Where a drone's aileron begins, the wing's two 0.8 mm skins lose their trailing edge and need a support across the chord. With x measured outboard from the drone's centre plane and y aft from its nose, the aileron's opening starts at x 598.8 and its hinge line is at y 660; the trailing edge is at y 700. A spar with a 2 mm web crosses at y 585, between caps 8 wide and 1.5 thick, and stays in one piece. The wing is about 21 deep 20 behind the spar and tapers to a thin edge. Three servo wires, each 1.1 thick, run outboard close behind the spar. The piece sees only the air load on the skins near it, 0.9 kPa at most. Each wing has one, so plan for 300 a year.

The load is small: the job is to hold two skins at the right distance beside a large opening. Phenolic laminate 2 mm thick does that, and a flat piece is cut by laser in one pass. The laser chars the edges, and the skins are bonded to them, so they are sanded clean first.

It stands at x 597, so its outer face is 0.8 mm short of the opening and backs the cut edge without touching the aileron. It starts 0.2 mm behind the spar's web. A rib on both sides of the spar would need a slot in one of them, and the skins ahead are not cut by the aileron. Small corner notches clear the spar's caps.

The outline lies 0.92 mm inside the wing's surface: the skin plus a 0.12 mm bond line. It stops 20 mm before the trailing edge, where the space between the skins is already under 4 mm. A slot of 15 × 9 mm lets the servo's wires through with room for their plug end to be fed past.

CAD program (OpenSCAD, mm):

```openscad
/*
Aileron rib. Stands behind the spar only, at the aileron's inner end.

Drawn flat: X here is the wing's y, Y is the height above the ground, and Z runs outboard from the rib's middle at x 597.
*/

$fn = 96;
eps = 0.01;
STEPS = 24;  // facets between two points of an aerofoil

WING_WALL = 0.8;
SEAM = 0.1;  // half the bond line between two half shells
BOND = 0.12;  // bond line between a frame and its skin
LEAN = 0.05;  // draft at the rim of a half shell, as a slope
LAND = 0.5;  // half the thickness of a trailing edge
WING_TOP = [[0, 0], [0.6, 1.35], [2.5, 2.9], [7.5, 5], [15, 6.6], [30, 7.8], [45, 7.4], [65, 5.2]];
WING_BOTTOM = [[0, 0], [0.6, 1.2], [2.5, 2.3], [7.5, 3.5], [15, 4.1], [28, 4.15], [42, 3.6]];

WING_TE = 700;
WING_RUN = [[50, 418], [1150, 564]];  // x, leading edge
WING_HEIGHT = 239;  // of the chord at the trailing edge
INCIDENCE = 2;
PLATE = 2;
PLAY = 0.2;
SPAR_AT = 0.45;  // share of the chord
CAP = [8, 1.5];  // cap strip
RIB_SHORT = 20;  // a rib ends short of the trailing edge
AILERON_RIB_X = 597;
CABLE_SLOT = [15, 9];

// The rates of a smooth curve at its points, from its first rate g to its last rate end.
function spline_rates(marks, points, end, g, c = 0, i = 0) =
    i == len(marks) - 2 ? [g - c * end, end] :
    let (
        h = marks[i + 1] - marks[i],
        k = marks[i + 2] - marks[i + 1],
        pull = 3 * (k / h * (points[i + 1] - points[i]) + h / k * (points[i + 2] - points[i + 1])),
        den = 2 * (h + k) - k * c,
        rest = spline_rates(marks, points, end, (pull - k * g) / den, h / den, i + 1)
    )
    concat([g - c * rest[0]], rest);

function spline(marks, points, rates) = [
    for (k = [0 : len(marks) - 2], step = [(k == 0 ? 0 : 1) : STEPS])
        let (t = step / STEPS, h = marks[k + 1] - marks[k])
        (1 + 2 * t) * pow(1 - t, 2) * points[k] + t * pow(1 - t, 2) * h * rates[k]
            + t * t * (3 - 2 * t) * points[k + 1] + t * t * (t - 1) * h * rates[k + 1]
];

// Half an aerofoil as (y, height): its curve, then its flat rear up to the rib's end.
function foil(half, front, inset) =
    let (
        chord = WING_TE - front,
        last = len(half) - 1,
        slope = half[last][1] / (100 - half[last][0]),
        marks = [for (p = half) sqrt(p[0])],
        points = [for (p = half) [front + p[0] * chord / 100, p[1] * chord / 100 + LAND * min(p[0] / 7.5, 1)]],
        start = [LEAN, 1] * (points[1][1] / marks[1]),
        end = [1, -slope] * (chord * marks[last] / 50),
        rates = spline_rates(marks, points, end, start),
        moved = [for (i = [0 : last]) points[i] - [-rates[i][1], rates[i][0]] * (inset / norm(rates[i]))],
        inner = [for (i = [0 : last]) i == 0 ? [moved[0][0] - LEAN * SEAM, -SEAM] : moved[i]],
        rear = WING_TE - RIB_SHORT
    )
    concat(
        spline(marks, inner, spline_rates(marks, inner, end, start)),
        [[rear, inner[last][1] - slope * (rear - inner[last][0])]]
    );

// The height of the seam between the two skins.
function panel_seam(y) = WING_HEIGHT + (WING_TE - y) * tan(INCIDENCE);

// The upper (1) or lower (-1) half aerofoil at x, as (y, z).
function panel_section(x, up, inset) = [
    for (p = foil(up > 0 ? WING_TOP : WING_BOTTOM, lookup(x, WING_RUN), inset))
        [p[0], panel_seam(p[0]) + up * (p[1] + SEAM)]
];

front = lookup(AILERON_RIB_X, WING_RUN);
spar_y = front + SPAR_AT * (WING_TE - front);

// The middle of the upper (1) or lower (-1) spar cap.
function cap_line(up) = panel_section(AILERON_RIB_X, up, WING_WALL + BOND + CAP[1] / 2);
function cap_z(up) = lookup(spar_y, cap_line(up));

// A cap's slope along the chord, in degrees.
function tilt(up) =
    let (line = cap_line(up))
    atan2(lookup(spar_y + 1, line) - lookup(spar_y - 1, line), 2);

spar_middle = (cap_z(1) + cap_z(-1)) / 2;

// The middle of the slot for the cables, as (y, z).
cable_slot_at = [spar_y + 10 + max(CABLE_SLOT[0] / 2, 9), spar_middle - 0.5];

// A rib's outline, clear of both skins over its whole thickness.
module rib_outline() {
    inset = WING_WALL + BOND;
    top = panel_section(AILERON_RIB_X + PLATE / 2, 1, inset);
    bottom = panel_section(AILERON_RIB_X + PLATE / 2, -1, inset);
    polygon(concat(top, [for (i = [len(bottom) - 1 : -1 : 1]) bottom[i]]));
}

module cap_notch(up) {
    width = CAP[0] + 0.6;
    depth = CAP[1] / 2 + BOND;
    translate([spar_y, cap_z(up)])
        rotate(tilt(up))
            translate([-width / 2, up > 0 ? -depth : -5])
                square([width, depth + 5]);
}

module slot_overall(size) {
    hull()
        for (side = [-1, 1])
            translate([side * (size[0] - size[1]) / 2, 0])
                circle(d = size[1]);
}

// A wing rib that is notched for the spar caps, with a slot for the cables
linear_extrude(height = PLATE, center = true)
    difference() {
        intersection() {
            rib_outline();
            // Only what stands behind the spar's web
            translate([spar_y + PLATE / 2 + PLAY, WING_HEIGHT - 50])
                square([WING_TE - spar_y, 100]);
        }
        for (up = [1, -1])
            cap_notch(up);
        translate(cable_slot_at)
            slot_overall(CABLE_SLOT);
    }
```
